A cargo drone stands on bent tubes, and each tube end plugs into a socket under the frame. Design the socket's barrel.

- It stands on a level aluminium plate, 8 mm thick, and becomes one piece with it. Four M5 screws hold the plate to the frame.
- The leg leans 29° from upright. Datum: the point where its axis meets the plate, measured along the axis.
- The leg is a tube 40 mm across, straight for 560 mm. Its end stops 13 mm from the plate. The tube's other end is a second leg in a like socket, and the two legs spread by 52° on their way down.
- A 6 mm bolt crosses the leg 90 mm from the plate, level and square to the plane in which the leg leans.
- A hard landing puts 1,000 N on the foot and bends the barrel with 200 N·m at the plate.
- A bent leg must come out on site.
- One design for all four corners; 480 a year.

A piece of stock tube is already a socket. I saw it from 6061-T6, 45 mm across with a 2.3 mm wall. The 40.4 mm bore lets barrel and leg be drawn apart by hand once the bolt is out. Since the tube's two legs spread, it can't be pulled down out of both sockets: on site their plates are unscrewed from the frame first, and each barrel is then drawn off its leg.

The upper end is mitred at 29°, so it sits flat on the plate and can be welded all round.

At the plate the barrel alone takes the bending: 200,000 / 3,130 = 64 MPa. Welding softens this alloy near the seam, so I keep the stress that low.

It is 160 mm long and holds 147 mm of the leg. Over that length the bending becomes a pair of forces of about 1.4 kN, which the walls take by contact. The cross bolt, in a 6.1 mm hole, takes the push along the leg, about 0.9 kN, and keeps the leg from pulling out or turning.

The hole lies square to the plane of the lean, so the barrel is symmetrical about that plane and fits every corner. It is anodised after welding.

The model, in FreeCAD:

```python
"""Leg sleeve, drawn lying down: the origin is the datum on the plate, and +x runs down the leg."""

import math

import FreeCAD as App
import Part
from FreeCAD import Vector

X = Vector(1, 0, 0)
Z = Vector(0, 0, 1)
ARM_Z = 808
BEAM_H = 80
BEAM_LOW = ARM_Z - BEAM_H / 2
YOKE_T = 4
YOKE_LOW = BEAM_LOW - YOKE_T
LEG_PLATE_T = 8
LOOP = [Vector(283, 250, YOKE_LOW - LEG_PLATE_T), Vector(545, 380, 230)]
LEG_WAY = (LOOP[1] - LOOP[0]).normalize()
LEG_SLEEVE_D = 45
LEG_SLEEVE_WALL = 2.3
LEG_SLEEVE_L = 160
LEG_BOLT_AT = 90
LEG_SLEEVE_HOLE_D = 6.1


def ring(bore, d, low, top):
    """A tube along x."""
    start = Vector(low, 0, 0)
    outer = Part.makeCylinder(d / 2, top - low, start, X)
    return outer.cut(Part.makeCylinder(bore / 2, top - low, start, X))


def make_leg_sleeve():
    sleeve = ring(LEG_SLEEVE_D - 2 * LEG_SLEEVE_WALL, LEG_SLEEVE_D, -30, LEG_SLEEVE_L)

    # the top end is cut along the underside of the level plate
    slope = math.hypot(LEG_WAY.x, LEG_WAY.y) / -LEG_WAY.z
    y = LEG_SLEEVE_D
    z = -LEG_SLEEVE_D
    corners = [Vector(-40, -y, z), Vector(-slope * y, -y, z), Vector(slope * y, y, z), Vector(-40, y, z)]
    waste = Part.Face(Part.makePolygon(corners + corners[:1])).extrude(Z * (2 * LEG_SLEEVE_D))

    hole = Part.makeCylinder(LEG_SLEEVE_HOLE_D / 2, LEG_SLEEVE_D + 3, Vector(LEG_BOLT_AT, 0, -LEG_SLEEVE_D / 2 - 1.5), Z)
    return sleeve.cut(waste).cut(hole)


result = make_leg_sleeve()
Part.show(result)
```
